A belt drive in the elbow of a grinding robot sits in an open case that this piece must close against abrasive dust. The case's flat rim follows two arcs joined by straight flanks: 80 mm radius about the driven pulley, and 51 mm about the motor shaft, 134.8 mm away; it has M4 threads at 74 mm from the pulley's centre (at 76, 136, 186, 236 and 286° from the line to the motor) and at 45 mm from the shaft (straight outward and 72° to each side). Cables run 2 mm inside the rim's plane, and a hand may push on the middle with 100 N; 300 a year, opened only for belt service.

Nothing inside needs extra depth, so a flat sheet is enough, provided it doesn't sink onto the cables. In 3 mm aluminium, taking the round end as a plate of 74 mm radius that only rests on its edge, 100 N in the middle bends it by about 0.16 mm, against 2 mm of room. Half the thickness would bend eight times as far, about 1.3 mm, and would leave little for a dent.

The outline follows the rim 0.5 mm inside its edge, so that no sharp edge stands out if the cast rim varies. Eight 4.5 mm holes take M4 screws, and the flat face can be bedded in sealant.

The piece is cut by laser from 5052 sheet, deburred and powder coated. It needs no folds and no tool of its own.

The part in build123d (millimetres):

```python
"""Rear cover. The driven pulley's centre is the origin, and z = 0 lies on the rim. Angles count from x, and the line to the motor lies at 174 degrees."""

import math
from typing import NamedTuple
from build123d import *

class Thread(NamedTuple):
    pitch: float
    clearance: float
    head: float
    key: float
    sunk: float


METRIC = {
    3: Thread(0.5, 3.4, 5.5, 2.5, 6),
    4: Thread(0.7, 4.5, 7, 3, 8),
    5: Thread(0.8, 5.5, 8.5, 4, 10),
    6: Thread(1, 6.6, 10, 5, 12),
    8: Thread(1.25, 9, 13, 6, 16),
    10: Thread(1.5, 11, 16, 8, 20),
    12: Thread(1.75, 13.5, 18, 10, 20),
}


def polar(r, degrees):
    return r * math.cos(math.radians(degrees)), r * math.sin(math.radians(degrees))


def disc(d, x=0, y=0):
    return [(x, y, d / 2)]


def arcs(outline, inset=0):
    """An outline is a band laid anticlockwise round circles (x, y, r). Gives each arc: centre, radius, and the outward direction at both ends."""
    pairs = zip(outline, outline[1:] + outline)
    out = [math.degrees(math.atan2(v - y, u - x) - math.acos((r - s) / math.hypot(u - x, v - y))) for (x, y, r), (u, v, s) in pairs]
    return [(x, y, r - inset, a, a + (b - a) % 360 - 360 * (r < 0)) for (x, y, r), a, b in zip(outline, out[-1:] + out, out)]


def wire(outline, at=Plane.XY, inset=0):
    if len(outline) == 1:
        x, y, r = outline[0]
        return Wire.make_circle(r - inset, shifted(at, x, y))
    spans = [[at.from_local_coords(Vector(x, y) + Vector(polar(r, t))) for t in (a, (a + b) / 2, b)] for x, y, r, a, b in arcs(outline, inset)]
    return Wire([e for s, t in zip(spans, spans[1:] + spans) for e in (Edge.make_three_point_arc(*s), Edge.make_line(s[2], t[0]))])


def sketch(outline, at=Plane.XY, inset=0):
    return Face(wire(outline, at, inset))


def shifted(at, x, y, z=0):
    return Plane(at.from_local_coords((x, y, z)), at.x_dir, at.z_dir)


BELT_PITCH = 5


class Belt(NamedTuple):
    teeth: int
    driven: int
    driver: int

    @property
    def radii(self):
        return [n * BELT_PITCH / (2 * math.pi) for n in (self.driven, self.driver)]

    @property
    def centres(self):
        free, step = (self.teeth - (self.driven + self.driver) / 2) * BELT_PITCH, self.radii[0] - self.radii[1]
        return (free + math.sqrt(free**2 - 8 * step**2)) / 4


ROLL_BELT = Belt(98, 48, 40)
MOTOR_4_TILT = 6
MOTOR_4_AT = polar(ROLL_BELT.centres, 180 - MOTOR_4_TILT)  # x and y from the driven pulley's centre
BELT_CASE = [(0, 0, 80), (*MOTOR_4_AT, 51)]
REAR_SPOTS = [polar(74, a) for a in (-50, 0, 50, 100, 250)] + [tuple(Vector(MOTOR_4_AT) + Vector(polar(45, a)))[:2] for a in (102, 174, 246)]


class Blank(NamedTuple):
    thick: float
    outline: list
    openings: list = []


def holes_for(spots, m):
    return [disc(METRIC[m].clearance, x, y) for x, y in spots]


REAR_COVER = Blank(3, [(x, y, r - 0.5) for x, y, r in BELT_CASE], holes_for(REAR_SPOTS, 4))
blank = REAR_COVER

with BuildPart() as part:
    extrude(sketch(blank.outline), amount=blank.thick)
    for opening in blank.openings:
        extrude(sketch(opening), amount=blank.thick, mode=Mode.SUBTRACT)

result = part.part
```
